- For the hinge joints of a robot arm, two joints in all, one rover a year.
- Measure from the middle of the joint, outward both ways.
- Fork: two plates with inner faces at 40.65 mm, which can be drawn in by 0.1 mm each. They turn with this part.
- Bearings: two of 17 x 30 x 7, from 30.1 to 37.1 mm, held in the other link. The inner ring is 21.2 mm outside; nothing else may be touched.
- Axle: 12 mm, through everything. An M6 screw in its end clamps the fork plates on this part with about 6 kN.
- Radial load: 2.2 kN on the joint, shared by both bearings.
- The part must not fall out while the fork is off, and the fork must slide on easily.

The part is a stepped sleeve, turned from 6061-T6 and reamed 12.02 mm for the axle.

Its middle is 21 mm across and ends at ±30.1 mm, where its shoulders meet the bearings' inner rings just inside their 21.2 mm edge. From there 16.99 mm spigots run through both bearings. Once the bearings are closed on it, the sleeve is captive, and the joint stays together with the fork off.

The spigots end at 40.55 mm, 3.4 mm beyond the bearings. The fork therefore has 0.1 mm of play a side to slide on, and the end screw then draws the plates in against the spigots. The clamping goes through the sleeve and not through the bearings.

The spigot is 113 mm² in section: 6,000/113 = 53 MPa. Its end face bears on less. The chamfer leaves it 15.99 mm across, and the left fork plate's axle hole opens to 13 mm at its lead-in, so they meet on 68 mm²: 6,000/68 = 88 MPa, a third of the yield of about 275 MPa. Each bearing seat sees 1,100/(17 × 7) = 9 MPa.

The part in FreeCAD (millimetres):

```python
"""Joint spacer."""

import FreeCAD as App
import Part
from FreeCAD import Vector

T6 = 6.35
T10 = 9.53
EDGE = 0.5  # lead-in on turned edges, seats and reamed holes
AXLE_FIT = 12
BEARINGS = {"6000": (10, 26, 8, 15.1), "6803": (17, 26, 5, 19.9), "6903": (17, 30, 7, 21.2), "6005": (25, 47, 12, 32),
            "6204": (20, 47, 14, 28.6), "6812": (60, 78, 10, 66), "2008": (20, 36, 8, 27.2)}
ARM_HALF, SIDE_GAP, FORK_PLAY = 47, 1, 0.1
ARM_IN = ARM_HALF - T6
LUG_OUT = ARM_IN - SIDE_GAP
LUG_IN = LUG_OUT - T10


def mirrored(point):
    return (point[0], -point[1], *point[2:])


def broken(profile):
    """A turned profile of (radius, z); a third number chamfers that corner."""
    points = []
    for k, (r, z, *size) in enumerate(profile):
        corner = Vector(r, 0, z)
        for j in (k - 1, (k + 1) % len(profile)) if size else ():
            step = Vector(profile[j][0], 0, profile[j][1]) - corner
            points.append(corner + step * (size[0] / step.Length))
        points += [] if size else [corner]
    return points


def turned(profile):
    points = broken(profile)
    face = Part.Face(Part.makePolygon(points + points[:1]))
    return face.revolve(Vector(0, 0, 0), Vector(0, 0, 1), 360)


def pivot_spacer(d, shoulder, fork):
    """Its spigots run through both bearings, so that it is captive between them, and their ends lead the fork on."""
    spigot, end = BEARINGS["6903"][0] / 2 - 0.005, fork - FORK_PLAY
    half = [(d / 2, shoulder), (spigot, shoulder), (spigot, end, EDGE), (AXLE_FIT / 2 + 0.01, end, 0.3)]
    return [mirrored(point) for point in half[::-1]] + half


JOINT_SPACER = pivot_spacer(21, LUG_IN, ARM_IN)

result = turned(JOINT_SPACER)
Part.show(result)
```
